- Carries the wrist of a six-axis arm, houses two motors and a valve bank, and rolls ±190° about its length. 400 a year.
- Datum: where roll and bend axes cross.
- Root: reducer flange Ø80 seats 324 mm back; pilot Ø62, eight M3 on Ø72. Cables enter through its centre.
- Wrist: 45 mm wide, bends ±125°, sweeps 54 mm back. Side A: reducer hub face 23 mm off centre, ten M3 on Ø32, input bearing Ø15. Side B: bearing Ø27 at 26 to 30 mm, seal Ø26 inboard.
- Motors lie crosswise, 46.4 mm square, 55.5 long, 169.5 mm back (belt on side A) and 97.3 mm back (side B). Both shift for belt tension.
- Valve bank 31 × 48 mm, 224 mm back.
- Inside, facing side B: M4 earth screw 236 mm back, M3 screw for a cable clip 250 mm back.
- On top: M4 holes for equipment, four in a 24 mm square 180 mm back and two 24 mm apart 104 mm back. They pass through the wall, so set screws in sealing threadlocker plug them.
- Load: 210 N, 80 mm ahead of datum; 34 N m twist.
- Sealed to IP67; at most 110 mm wide.

This is a long hollow link with openings on both sides, so I cast it in sand in A356 with a core. Walls are 4 mm. The load bends the root by 210 × 0.404 = 85 N m, and there the tube is widest, Ø94, with a 10 mm wall for the reducer's threads.

Both flanks open onto flat lands 33 mm off centre. Covers close them, each on twelve M3 threads, and the belts run just beneath.

The fork is 46 mm wide, which leaves 0.5 mm beside the wrist. Its slot starts 56 mm back, 2 mm behind the sweep. The cheeks are 7 mm thick at the bearings, and both seats are bored from side B in one setting so that they line up.

Motors and valves sit on lugs that grow from the top and bottom walls. The lugs are 8 mm thick, twice the wall, so that they can still be fed as the casting freezes.

The model, in CadQuery:

```python
"""Forearm. The origin lies on the roll axis, 420 mm behind the brief's datum; x runs forward to the wrist, z up, and side A is -y.
J4 rolls the forearm, J5 bends the wrist, and J6 turns the tool."""

import math
import cadquery as cq

FOREARM_LENGTH = 420
WALL, STOCK, DRAFT = 4.5, 2, 1.2  # wall behind the fork's slot, 0.5 more than the tube's; machining stock and draft
LEAD_IN = 0.5
TIGHT = 0.01
SLIP = 0.02  # the play of a bearing's second ring, which is pushed in by hand and floats or is bonded
PITCH = {3: 0.5, 4: 0.7}
CLEARANCE = {3: 3.4}
J4_FLANGE_D, J4_FLANGE_TO, J4_CASE_BOLTS, J4_PILOT_D = 80, 24, (72, 8, 3), 62
J5_HUB_BOLTS = (32, 10, 3)
PULLEY_BEARING = (6, 15, 5)
SLEEVE_BEARING = (20, 27, 4)
SLEEVE_SEAL = (20, 26, 3)
MARK_D, MARK_DEPTH, MARK_INSET = 3, 1.5, 4  # zero marks: two dimples face each other across each joint when it stands at 0
COVER_HEAD, COVER_LENGTH, COVER_TAIL, COVER_RIM, COVER_THREAD = 31.5, 237, 32, 7, 3
COVER_SCREWS = [(-28, 0), (265.5, 0), *((x, z) for x in (13, 71, 134, 177, 214) for z in (28, -28))]
NECK_END = 89
J4_FACE = 72
PAD_PITCH = 24
ROOT, FORK_R, FORK_HALF, FORK_BACK, FOREARM_SIDE, CHEEK_FLOOR, BELT_FLOOR = NECK_END + 1, 33, 23, 364, 33, 30, 27.5
FOREARM_ROWS = [(ROOT - STOCK, -47, 47, 47, 2), (112, -47, 47, 47, 2), (142, -41, 41, 43, 3), (178, -36.5, 36.5, 41, 5),
                (300, -35.5, 35.5, 41, 6), (365, -33, 33, 41, 7), (FOREARM_LENGTH, -32.6, 32.6, 41, 8)]
FOREARM_PAD = (240, 34, 37)  # centre, width and top of the equipment pad
FOREARM_PLUGS = (316, 24)  # station and pitch of two plugged holes
ROOT_WALL = 10  # it takes J4's case screws
FORK_CORNER = 8.5  # the long end mill's radius
MOTOR_POCKET, VALVE_POCKET, POCKET_CORNER = (70, 49), (32, 49), 6
MOTOR_SEAT, MOTOR_LUGS = 19, (58, 22)  # the screws that lock a belt's tension stand between its runs, where a straight driver reaches them
VALVE_X, VALVE_PITCH, LUG, LUG_ROOT = 196, 38, 10, 40  # the valve bank's place and screws; a lug's broad side, and where it ends in the wall
LUG_THICK = 8  # its narrow side is twice the wall that feeds it
BELT_PITCH = 3
J5_STAGE = (447, 40, 32)  # belt length, motor teeth and teeth
J6_STAGE = (297, 40, 28)
PRINT = 30  # a core runs on this far past the casting
SIDES = (1, -1)


def level(z, way=1, x=0):
    """A level face that looks up (1) or down (-1)."""
    return cq.Plane((x, 0, z), (1, 0, 0), (0, 0, way))


def side(y, x=0, z=0, way=0):
    """A face across the bending axis through x, z. It looks outward, unless a way is given."""
    return cq.Plane((x, y, z), (1, 0, 0), (0, way or math.copysign(1, y), 0))


def end(x, way=1, z=0):
    """A face that looks forward (1) or back (-1); its own x is the link's z."""
    return cq.Plane((x, 0, z), (0, 0, 1), (way, 0, 0))


def cheek(y, way=0):
    return side(y, FOREARM_LENGTH, 0, way)


def toward(face, x_dir):
    return cq.Plane(face.origin, cq.Vector(*x_dir), face.zDir)


def shifted(face, x=0, y=0, z=0):
    """The same face, moved along its own axes."""
    return cq.Plane(face.toWorldCoords((x, y, z)), face.xDir, face.zDir)


def belt_centres(length, motor_teeth, teeth):
    """The distance between a stage's pulleys that its belt gives."""
    free = length - BELT_PITCH * (motor_teeth + teeth) / 2
    step = BELT_PITCH * (motor_teeth - teeth) / math.tau
    return (free + math.sqrt(free ** 2 - 8 * step ** 2)) / 4


def ring(bolts, start=0):
    d, count, _ = bolts
    return [(d / 2 * math.cos(a), d / 2 * math.sin(a)) for a in (math.radians(start + 360 * k / count) for k in range(count))]


def corners(length, width):
    return [(x * length / 2, y * width / 2) for x, y in ((1, 1), (-1, 1), (-1, -1), (1, -1))]


FOREARM_LANDS = [toward(cheek(s * FOREARM_SIDE), (-1, 0, 0)) for s in SIDES]
J5_SEAT = side(-MOTOR_SEAT, FOREARM_LENGTH - belt_centres(*J5_STAGE))
J6_SEAT = side(MOTOR_SEAT, FOREARM_LENGTH - belt_centres(*J6_STAGE))
VALVE_SEAT = side(-MOTOR_SEAT, VALVE_X)
FOREARM_EARTH = side(-6, 184, 19, 1)
FOREARM_CLIP_SEAT, FOREARM_CLIP_SCREW = side(-6, 170, 0, 1), (0, 9)
FOREARM_TOP = level(FOREARM_PAD[2], 1, FOREARM_PAD[0])
J4_SEAT = end(J4_FACE + J4_FLANGE_TO, -1)
J5_CHEEK = toward(cheek(-CHEEK_FLOOR), (0, 0, 1))
VALVE_LUGS = [(0, s * VALVE_PITCH / 2) for s in SIDES]
FOREARM_PLUG_FACE = level(FOREARM_ROWS[4][2] - 0.5, 1, FOREARM_PLUGS[0])
FOREARM_PLUG_POINTS = [(0, s * FOREARM_PLUGS[1] / 2) for s in SIDES]


def tidy(part):
    """Merges faces that continue each other; a part whose spline edges can't be joined stays as it is."""
    try:
        return part.clean()
    except Exception:
        return part


def cut(part, *tools):
    for tool in tools:
        part = part.cut(tool, clean=False)
    return tidy(part)


def join(part, tool):
    return tidy(part.union(tool, clean=False))


def rod(plane, d, start, end):
    """A round bar on the plane's normal."""
    return cq.Workplane(shifted(plane, z=start)).circle(d / 2).extrude(end - start)


def boss(plane, d, height, slope=3):
    """A drafted boss that is d across at the plane, and grows wider behind it."""
    return cq.Solid.makeCone(d / 2 + height * math.tan(math.radians(slope)), d / 2, height,
                             plane.toWorldCoords((0, 0, -height)), plane.zDir)


def teardrop(head, length, tail, plane):
    """Two circles joined by their tangents: the head at the origin, the tail along x."""
    lean = math.acos((head - tail) / length)
    c, s = math.cos(lean), math.sin(lean)
    return (
        cq.Workplane(plane)
        .moveTo(head * c, head * s)
        .threePointArc((-head, 0), (head * c, -head * s))
        .lineTo(length + tail * c, -tail * s)
        .threePointArc((length + tail, 0), (length + tail * c, tail * s))
        .close()
    )


def rounded(size, corner, plane):
    outline = cq.Workplane("XY").rect(size[0] - 2 * corner, size[1] - 2 * corner).offset2D(corner).val()
    return cq.Workplane(plane).add(outline.moved(plane.location)).toPending()


def section(x, low, high, half, fullness, slope, count=16):
    """A loft's outline at x. Both halves lean in from the parting plane by slope."""
    middle, radius = (low + high) / 2, (high - low) / 2
    turns = [k * math.pi / 400 for k in range(401)]
    rise = [abs(math.sin(t)) ** (2 / fullness) if 0 < k < 400 else 0 for k, t in enumerate(turns)]
    edges = []
    for top in (half, -half):
        fine = [cq.Vector(x, middle + (radius - slope * half * r) * math.copysign(abs(math.cos(t)) ** (2 / fullness), math.cos(t)), top * r)
                for t, r in zip(turns, rise)]
        run = [0]
        for a, b in zip(fine, fine[1:]):
            run.append(run[-1] + (b - a).Length)
        points = [fine[0]]
        for k in range(1, count):
            s = run[-1] * k / count
            i = max(j for j, r in enumerate(run) if r <= s)
            points.append(fine[i] + (fine[i + 1] - fine[i]) * ((s - run[i]) / (run[i + 1] - run[i])))
        points.append(fine[-1])
        ways = [cq.Vector(0, -slope * half, way * top).normalized() * (run[-1] / count) for way in (1, -1)]
        edges.append(cq.Edge.makeSpline(points, tangents=ways, parameters=list(range(count + 1)), scale=False))
    return cq.Wire.assembleEdges(edges)


def even(rows, count=24):
    """Rows at steps that grow finer toward both ends, on curves that pass through the given ones and never overshoot them."""
    steps = [math.hypot(b[0] - a[0], max(abs(v - u) for u, v in zip(a[1:4], b[1:4]))) for a, b in zip(rows, rows[1:])]
    rates = [[(v - u) / h for u, v in zip(a, b)] for a, b, h in zip(rows, rows[1:], steps)]
    slopes = [rates[0], *([2 * p * q / (p + q) if p * q > 0 else 0 for p, q in zip(a, b)] for a, b in zip(rates, rates[1:])), rates[-1]]
    out = []
    for i in range(count):
        turn = math.tau * i / (count - 1)
        s, k = sum(steps) * (turn - math.sin(turn) / 2) / math.tau, 0
        while k < len(steps) - 1 and s > steps[k]:
            s, k = s - steps[k], k + 1
        t, h = s / steps[k], steps[k]
        out.append([(1 + 2 * t) * (1 - t) ** 2 * a + t * (1 - t) ** 2 * h * p + t * t * (3 - 2 * t) * b + t * t * (t - 1) * h * q
                    for a, b, p, q in zip(rows[k], rows[k + 1], slopes[k], slopes[k + 1])])
    return out


def body(rows, plane, wall=0):
    """A smooth solid through the rows, along the plane's x and parted in that plane; with a wall, the room inside it."""
    def stretch(rows, k, i):
        a, b = rows[max(k - 1, 0)], rows[min(k + 1, len(rows) - 1)]
        return math.hypot(1, (b[i] - a[i]) / (b[0] - a[0]))

    rows = [(r[0], *(r[i] + way * wall * min(stretch(rows, k, i), 2.5) for i, way in ((1, 1), (2, -1), (3, -1))), r[4]) for k, r in enumerate(rows)]
    rows = even(rows)
    slopes = [math.tan(math.radians(DRAFT)) * min(max(stretch(rows, k, 1), stretch(rows, k, 2)), 4) for k in range(len(rows))]
    return cq.Solid.makeLoft([section(*r, s).moved(plane.location) for r, s in zip(rows, slopes)])


def pad(face, size, height):
    """A raised pad with sloping sides."""
    return cq.Solid.makeLoft([rounded([v + 2 * d for v in size], 5 + d, shifted(face, z=-h)).val() for d, h in ((0, 0), (height / 5, height))], True)


def holes(face, points, wall, tip=0):
    """Cutters for round holes at these points of a face, turned from the outline of a hole's wall."""
    cutter = (
        cq.Workplane("XZ")
        .polyline([(0, 0), *wall, (0, wall[-1][1] - tip)])
        .close()
        .revolve(360, (0, 0), (0, 1))
        .val()
    )
    return cq.Workplane(face).pushPoints(points).eachpoint(lambda at: cutter.moved(at), True)


def tap(face, d, depth, points=((0, 0),)):
    r = d / 2
    core = r - PITCH[d] / 2
    return holes(face, points, [(r, 0), (r, -depth), (core, -depth), (core, -depth - 2 * PITCH[d])])


def seat_bore(face, d, depth):
    r = d / 2
    return holes(face, [(0, 0)], [(r + LEAD_IN, 0), (r, -LEAD_IN), (r, -depth)])


def bore(face, d, depth, points=((0, 0),)):
    return holes(face, points, [(d / 2, 0), (d / 2, -depth)])


def spot(face, d, height, points=((0, 0),)):
    """Clears the room above a face."""
    return holes(face, points, [(d / 2, 0), (d / 2, height)])


def mark(x, y, z):
    """A zero mark at this place of a skin that looks up."""
    depth = MARK_DEPTH + 1
    return holes(cq.Plane((x, y, z + 1), (1, 0, 0), (0, 0, 1)), [(0, 0)], [(MARK_D / 2, 0), (MARK_D / 2, -depth)], 0.3 * MARK_D)


def slab(start, stop):
    """All that lies between two stations."""
    return cq.Workplane(end(start)).rect(300, 300).extrude(stop - start)


def forearm_outside():
    part = cq.Workplane(obj=body(FOREARM_ROWS, cq.Plane.named("XZ")))
    half = FOREARM_SIDE + 2 * STOCK
    fork_d = 2 * (FORK_R + 0.7 - half * math.tan(math.radians(DRAFT)))
    for s in SIDES:
        part = join(part, cq.Workplane(obj=boss(cheek(s * half), fork_d, half, DRAFT)))
    for land in FOREARM_LANDS:
        part = cut(part, cq.Solid.makeLoft([
            teardrop(2 * COVER_HEAD + d, COVER_LENGTH, COVER_TAIL + d, shifted(land, z=STOCK + h)).val() for d, h in ((-1, 0), (0, 20))]))
    width = FOREARM_PAD[1]
    return join(part, cq.Workplane(obj=pad(shifted(FOREARM_TOP, z=STOCK), (width, width), 6)))


def lug(seat, x, y, width=LUG_THICK):
    """The cast face of a lug that reaches from the forearm's top or bottom wall to a screw."""
    tip = abs(y) - LUG / 2 + 0.5
    return rounded((width, LUG_ROOT - tip), width / 2 - 1, shifted(seat, x, math.copysign(LUG_ROOT + tip, y) / 2, STOCK))


def opening(land):
    return teardrop(COVER_HEAD - COVER_RIM, COVER_LENGTH, COVER_TAIL - COVER_RIM, land)


def forearm_room():
    part = cq.Workplane(obj=body(FOREARM_ROWS, cq.Plane.named("XZ"), WALL - 0.5))
    for land in FOREARM_LANDS:
        part = cut(part, teardrop(2 * COVER_HEAD, COVER_LENGTH, COVER_TAIL + 6, shifted(land, z=-8.5)).extrude(PRINT))
    part = join(part, opening(FOREARM_LANDS[0]).extrude(-2 * FOREARM_SIDE))
    part = tidy(part.intersect(slab(J4_FACE + J4_FLANGE_TO + ROOT_WALL, FORK_BACK - WALL), clean=False))
    for land in FOREARM_LANDS:
        part = join(part, opening(shifted(land, z=PRINT)).extrude(BELT_FLOOR - FOREARM_SIDE - PRINT))
    part = cut(part, *(boss(cheek(s * (CHEEK_FLOOR + STOCK)), 41, 6) for s in SIDES))
    part = join(part, rod(end(ROOT), J4_PILOT_D - 2 * STOCK, 0, 2 * ROOT_WALL))
    part = join(part, rod(end(0), J4_FLANGE_D + 1 - 2 * STOCK, ROOT - PRINT, J4_FACE + J4_FLANGE_TO - STOCK))
    for seat, lugs in ((J5_SEAT, corners(*MOTOR_LUGS)), (J6_SEAT, corners(*MOTOR_LUGS)), (VALVE_SEAT, VALVE_LUGS)):
        part = cut(part, *(lug(seat, *at).extrude(-STOCK - LUG) for at in lugs))
    part = cut(part, lug(shifted(FOREARM_CLIP_SEAT, z=-STOCK - 1), *FOREARM_CLIP_SCREW, LUG).extrude(-LUG_THICK))
    part = cut(part, boss(shifted(FOREARM_CLIP_SEAT, *FOREARM_CLIP_SCREW, STOCK), LUG - 2, STOCK + 2))
    return cut(part, rounded((16, 26), 4, shifted(FOREARM_EARTH, -2, -7.5, STOCK)).extrude(-STOCK - 11))


part = cut(forearm_outside(), forearm_room())
part = tidy(part.intersect(slab(ROOT, FOREARM_LENGTH + 100), clean=False))
part = cut(part, rod(FOREARM_TOP, 2 * FOREARM_PAD[1], 0, STOCK + 1))
part = cut(part, *(teardrop(2 * COVER_HEAD, COVER_LENGTH, COVER_TAIL + 1, land).extrude(PRINT) for land in FOREARM_LANDS))

slot_length = 2 * (FOREARM_LENGTH - FORK_BACK) + PRINT
part = cut(part, rounded((slot_length, 2 * FORK_HALF), FORK_CORNER, level(-2 * FORK_R, 1, FORK_BACK + slot_length / 2)).extrude(4 * FORK_R))

for seat, size in ((J5_SEAT, MOTOR_POCKET), (J6_SEAT, MOTOR_POCKET), (VALVE_SEAT, VALVE_POCKET)):
    part = cut(part, rounded(size, POCKET_CORNER, seat).extrude(PRINT))

FOREARM_HOLES = [
    # what takes J4's case: room for its flange, a pilot bore and a ring of threads
    bore(end(ROOT, -1), J4_FLANGE_D + 1, J4_FACE + J4_FLANGE_TO - ROOT),
    seat_bore(J4_SEAT, J4_PILOT_D, ROOT_WALL + 1),
    tap(J4_SEAT, J4_CASE_BOLTS[2], 7, ring(J4_CASE_BOLTS)),
    *(bore(cheek(s * FOREARM_SIDE), 44, FOREARM_SIDE - CHEEK_FLOOR) for s in SIDES),
    seat_bore(J5_CHEEK, PULLEY_BEARING[1] - TIGHT, 10),
    spot(shifted(J5_CHEEK, z=-2), 6.5, 2, ring(J5_HUB_BOLTS)),
    bore(J5_CHEEK, CLEARANCE[J5_HUB_BOLTS[2]], 10, ring(J5_HUB_BOLTS)),
    seat_bore(cheek(CHEEK_FLOOR), SLEEVE_BEARING[1] + SLIP, SLEEVE_BEARING[2]),
    seat_bore(cheek(CHEEK_FLOOR - SLEEVE_BEARING[2]), SLEEVE_SEAL[1], SLEEVE_SEAL[2] + STOCK + 1),
    spot(FOREARM_EARTH, 10, STOCK + 1),
    spot(FOREARM_CLIP_SEAT, 10, STOCK + 1, [FOREARM_CLIP_SCREW]),
    *(tap(land, COVER_THREAD, 5.8, COVER_SCREWS) for land in FOREARM_LANDS),
    *(tap(seat, 3, 6, corners(*MOTOR_LUGS)) for seat in (J5_SEAT, J6_SEAT)),
    tap(VALVE_SEAT, 3, 6, VALVE_LUGS),
    tap(FOREARM_TOP, 4, 8, corners(PAD_PITCH, PAD_PITCH)),
    tap(shifted(FOREARM_PLUG_FACE, z=1), 4, 8, FOREARM_PLUG_POINTS),
]
FOREARM_THREADS = [tap(FOREARM_EARTH, 4, 6.1), tap(FOREARM_CLIP_SEAT, 3, 5.2, [FOREARM_CLIP_SCREW])]
FOREARM_MARKS = [mark(ROOT + MARK_INSET, 0, FOREARM_ROWS[0][2]), mark(FOREARM_LENGTH, FORK_HALF + MARK_INSET, FORK_R)]
for cutters in FOREARM_HOLES + FOREARM_THREADS + FOREARM_MARKS:
    part = part.cut(cutters, clean=False)

result = part
```
